The dirt basket of a pool robot has windows in its walls. This panel covers those in one long wall and holds back the dirt while water flows outward.

Datum: the middle of the window field, on the wall's inner face.

- Eight windows, four across and two high, each about 34 × 52 mm, with 7 mm bars between them. Together they span 156 × 112 mm.
- The flat part of the wall is 166.4 mm wide at its foot. The basket's floor begins 64 mm below the datum.
- The wall is polypropylene.
- Grit of 0.15 mm and larger must stay in.
- The basket has four walls with windows, which pass 13 m³/h together.
- A clogged panel sees up to 5 kPa.
- It is hosed clean after each use and must not trap leaves at its edges.
- Chlorinated water up to 35 °C; 80,000 a year.

A woven fabric with 100 micron openings stops 0.15 mm grit with some margin. It comes on a roll, and a steel-rule die cuts the flat panel in one stroke. Woven polypropylene can be heat sealed to the basket's wall, with no frame or glue.

The panel measures 166 × 122 mm, which overlaps the window field by 5 mm all round for the weld and just fits the flat of the wall. Its corners have a 3 mm radius, so no sharp tip lifts when it is hosed.

It lies on the wall's inner face, where the outward flow presses it onto the bars. If it clogs, 5 kPa on a 34 × 52 mm window gives about 9 N, spread over 172 mm of edge, or 0.05 N per millimetre. At 0.3 mm thick it bends easily into place for welding.

The model, in CadQuery:

```python
"""Long filter mesh."""

import cadquery as cq

MESH_H = 122
MESH_LONG = 166
MESH_T = 0.3

# a weave of 100 micron, drawn as a sheet
result = (
    cq.Workplane("XY")
    .rect(MESH_LONG, MESH_H)
    .extrude(MESH_T)
    .edges("|Z")
    .fillet(3)
)
```
